A computer's plugs and leads face a turning wheel on a small robot, and this part keeps them out of it. Take as datum the top outer edge of a wooden block, directly above the axle. The tyre's side is 7 mm outboard and its top 65 mm up; the hub's boss, of 21 mm radius round an axle 17 mm below the datum, comes within 1.5 mm, and the heads of six screws, on a 60 mm radius round the axle, within 4.8 mm. Four USB plugs lie 36 mm up, from 35 mm ahead to 30 behind, and a power plug 22 mm up, 46 ahead; their leads bend 11 mm inboard of the datum. The block runs from 66 mm ahead to 70 behind and is 56 wide, and behind it the wooden deck lies 22.6 mm lower. A hand may press the part outwards with 50 N. The workshop needs ten a year.

Only 11 mm lie between the leads and the block's edge, so the guard is a thin upright wall: 4 mm of PETG, flush with the edge, 7 mm clear of the leads and 7 mm from the tyre. The hub's screw heads pass 4.8 mm from it, and the boss turns only 1.5 mm from its foot.

It is 160 mm long and about 57 high over the block, which stays below the tyre's top. Its front end slopes, so it covers the power plug and the foremost USB plug only in part. Behind the block it steps down to the deck. A lip 3 mm thick turns 12 mm inwards along the arched edge, which stiffens the wall.

One tab screws to the block in front and one to the deck behind. Both point inwards, away from the wheel, and each has a gusset 19 mm high against the outward push. The guard is printed on its outer face, so lip, tabs and gussets all rise from the wall. How far it bends under 50 N is still to be tested, pressed at half height as well as at the top, since nothing holds the foot sideways between the tabs. It must bend less than 1.5 mm at the boss and 4.8 mm at the screw heads, or it rubs on the turning hub.

The part in CadQuery (millimetres):

```python
"""Cable guard."""

import cadquery as cq

CLEAR_M3 = 3.4
DECK_Z, DECK_T = 62, 15
DECK_TOP = DECK_Z + DECK_T
NECK_HALF = 108
BLOCK_T = 22
BLOCK_REAR = 70
BLOCK_DRAW = 0.6  # gap between deck and block
BLOCK_Z = DECK_TOP + BLOCK_DRAW
BLOCK_TOP = BLOCK_Z + BLOCK_T
EAR_T = 4
GUARD_X, GUARD_T, GUARD_LIP_W, GUARD_LIP_T, GUARD_LIP_FOOT, GUARD_LIP_R, GUARD_TAB_W = NECK_HALF, 4, 12, 3, 26, 7, 12
GUARD_ARCH = [(-60, 0, 0), (-26, 56, 40), (38, 57, 80), (100, 22, 25)]  # y, height over the block, radius
GUARD_SCREWS = [(94, -54, BLOCK_TOP), (97, 94, DECK_TOP)]
GUSSET_T, GUSSET_H = 3, 19

front, rear = GUARD_ARCH[0][0], GUARD_ARCH[-1][0]
step, foot = BLOCK_REAR + 1, DECK_TOP - BLOCK_TOP
outline = [(step, 0), (step, foot), (rear, foot), *[(y, z) for y, z, r in GUARD_ARCH[::-1]]]
arch = cq.Sketch().polygon(outline + outline[:1])
for y, z, r in GUARD_ARCH[1:]:
    arch = arch.reset().vertices(cq.selectors.NearestToPointSelector((y, z, 0))).fillet(r)
arch = arch.reset()

lip = (
    arch.copy()
    .wires()
    .offset(-GUARD_LIP_T, mode="s")
    .reset()
    .push([((front + rear) / 2, GUARD_LIP_FOOT + rear / 2)])
    .rect(rear - front, rear, mode="i")
    .reset()
)

# rounds the lip's front end
lip_end = (
    cq.Sketch()
    .push([(-GUARD_LIP_W, GUARD_LIP_FOOT)])
    .rect(2 * GUARD_LIP_R, 2 * GUARD_LIP_R)
    .reset()
    .push([(GUARD_LIP_R - GUARD_LIP_W, GUARD_LIP_FOOT + GUARD_LIP_R)])
    .circle(GUARD_LIP_R, mode="s")
    .reset()
)

guard = (
    cq.Workplane("YZ")
    .placeSketch(arch)
    .extrude(-GUARD_T)
    .union(cq.Workplane("YZ").placeSketch(lip).extrude(-GUARD_LIP_W))
    .cut(cq.Workplane("XZ").placeSketch(lip_end).extrude(-front))
)

for x, y, z in GUARD_SCREWS:
    reach, level = x - GUARD_X, z - BLOCK_TOP
    tab = cq.Workplane("XY", origin=(reach, y, level)).box(
        1 - GUARD_T - reach, GUARD_TAB_W, EAR_T, centered=(False, True, False)
    )
    tab_end = cq.Workplane("XY", origin=(reach, y, level)).circle(GUARD_TAB_W / 2).extrude(EAR_T)
    inward = 1 if y < 0 else -1
    side = y + inward * (GUARD_TAB_W + GUSSET_T - 1) / 2
    gusset = (
        cq.Workplane("XZ", origin=(0, side, 0))
        .polyline([
            (-1, level),
            (reach - 2, level),
            (reach - 2, level + EAR_T),
            (-GUARD_T, level + GUSSET_H),
            (-1, level + GUSSET_H),
        ])
        .close()
        .extrude(GUSSET_T / 2, both=True)
    )
    guard = (
        guard.union(tab)
        .union(tab_end)
        .union(gusset)
        .copyWorkplane(cq.Workplane("XY", origin=(0, 0, level + EAR_T)))
        .pushPoints([(reach, y)])
        .cskHole(CLEAR_M3, 6.2, 90, depth=EAR_T)
    )

result = guard
```
